Design the piece that joins a radio aerial to the top of a boat's mast.

- Mast: round, 30 mm diameter, upright.
- Aerial: 0.32 kg and 604 mm long, with a clamping sleeve 30 mm in diameter and 92 mm long at its foot. It stands parallel to the mast, directly behind it.
- Both are gripped by stock V-shaped pole clamps with M5 legs 54 mm apart, two clamps to each pole.
- The clamps of one pole must be at least 35 mm apart, so that the aerial stays upright.
- Nuts and clamps of the two poles must not foul each other.
- The piece may not be taller than the aerial's sleeve.
- Wind, spray and sun at 1.5 m above the sea. 30 a year.

With one pole on each face, a flat plate is all that is needed: nothing to bend or weld. It is 3 mm aluminium, laser cut, tumbled and powder coated. The poles' axes end up 30 + 3 = 33 mm apart.

Eight 5.5 mm holes lie in two columns, 54 mm apart. The mast's clamps are 26 mm above and 14 mm below the middle, the aerial's 14 mm above and 26 mm below. Each pole so has its clamps 40 mm apart, while neighbouring rows keep 12 mm. An M5 nut, about 9 mm over its corners, clears the next clamp's 5 mm leg.

The outline is 80 x 76 mm with 3 mm corners. That leaves 12 mm beyond the outer rows, and fits within the 92 mm sleeve.

The part in CadQuery (millimetres):

```python
"""Antenna plate."""

import cadquery as cq

SIDES = (1, -1)  # port, starboard
CLEAR = {3: 3.4, 4: 4.5, 5: 5.5, 6: 6.6, 8: 9}  # clearance holes, ISO 273 medium
SHEET = 3
ANTENNA_PLATE = (80, 76)
V_BOLT_SPAN, V_BOLT_MAST, V_BOLT_ANTENNA = 54, (26, -14), (14, -26)

plate = (
    cq.Workplane("XY")
    .rect(*ANTENNA_PLATE)
    .extrude(SHEET)
    .edges("|Z")
    .fillet(3)
    .faces(">Z")
    .workplane(origin=(0, 0, SHEET))
    .pushPoints([(side * V_BOLT_SPAN / 2, y) for side in SIDES for y in V_BOLT_MAST + V_BOLT_ANTENNA])
    .hole(CLEAR[5])
)

result = plate
```
